A robot's wrist has a round gear room, open at one side for fitting the reducer. A lid must shut it.

- Joint: flat machined face on an aluminium casting, opening 206 mm across.
- Eight M6 threads, 13 mm deep, on a 220 mm circle, the first at 22.5°.
- Rubber gasket between them: 236 outside, 203 inside, 1.5 mm thick, 1.2 when squeezed.
- Nothing inside stands out past the joint face.
- Gear oil splashes against the inside; water jets and weld spatter hit the outside (IP65).
- The lid swings past car bodies and cables, so no screw head may stand out.
- It rides at the far end of the arm: keep it light.
- 2,000 a year, painted.

Light, oil-tight and needed 2,000 times a year: a gravity die casting in A356 suits all three, and its dense skin helps against seepage. The sides lean by about 3°, so it leaves the die.

The rim is as wide as the gasket, from about 201 to 237 mm across. The crown is only 6 mm thick and slightly domed, 27 mm high in all.

Each M6 head sits in a 12 mm counterbore, below the surface. Under it 6 mm of metal is left, so an M6×16 screw still reaches 16 - 6 - 1.2 = 8.8 mm into the wrist. The counterbores stay outside the hollow, so oil can't reach the screws from within.

Only the joint face is milled, as the gasket needs it flat. The holes are then drilled and the cover is painted.

The part in FreeCAD (millimetres):

```python
"""Drum cover."""

import math
import FreeCAD as App
import Part
from FreeCAD import Vector

DRUM_SCREWS = [Vector(110 * math.cos(math.radians(22.5 + 45 * k)), 110 * math.sin(math.radians(22.5 + 45 * k)), 0) for k in range(8)]
COVER_LAND = 6  # metal under the heads of the cover screws


def outline(points):
    """A face in the x-z plane through corners (x, z), or (x, z, fillet radius)."""
    places = [Vector(p[0], 0, p[1]) for p in points]
    corners = []  # where each corner begins, its arc if it has one, and where it ends
    for i, p in enumerate(points):
        corner = places[i]
        if len(p) == 2:
            corners.append((corner, None, corner))
            continue
        radius = p[2]
        back = (places[i - 1] - corner).normalize()
        ahead = (places[(i + 1) % len(places)] - corner).normalize()
        half = back.getAngle(ahead) / 2
        inward = (back + ahead).normalize()
        length = radius / math.tan(half)
        start = corner + back * length
        middle = corner + inward * (radius / math.sin(half) - radius)
        end = corner + ahead * length
        corners.append((start, Part.Arc(start, middle, end), end))
    edges = []
    for i, (start, arc, end) in enumerate(corners):
        edges.append(Part.LineSegment(corners[i - 1][2], start).toShape())
        if arc:
            edges.append(arc.toShape())
    return Part.Face(Part.Wire(edges))


def spun(points):
    """A body of revolution about the z axis, from corners (radius, z)."""
    return outline(points).revolve(Vector(0, 0, 0), Vector(0, 0, 1), 360)


def drum_cover_body():
    return spun([(0, -2), (118.5, -2), (117.5, 16, 9), (60, 27, 250), (0, 27)])


def drum_cover_room():
    return spun([(0, -3), (101, -3), (99, 13.5, 5), (60, 21, 200), (0, 21)])


cover = drum_cover_body().cut(drum_cover_room())

# joint face
cover = cover.cut(Part.makeCylinder(250 / 2, 3, Vector(0, 0, -3)))

for place in DRUM_SCREWS:
    head = Part.makeCylinder(12 / 2, 24.5 - COVER_LAND, place + Vector(0, 0, COVER_LAND))
    shank = Part.makeCylinder(6.6 / 2, COVER_LAND + 1, place + Vector(0, 0, -0.5))
    cover = cover.cut(head).cut(shank)

result = cover
Part.show(result)
```
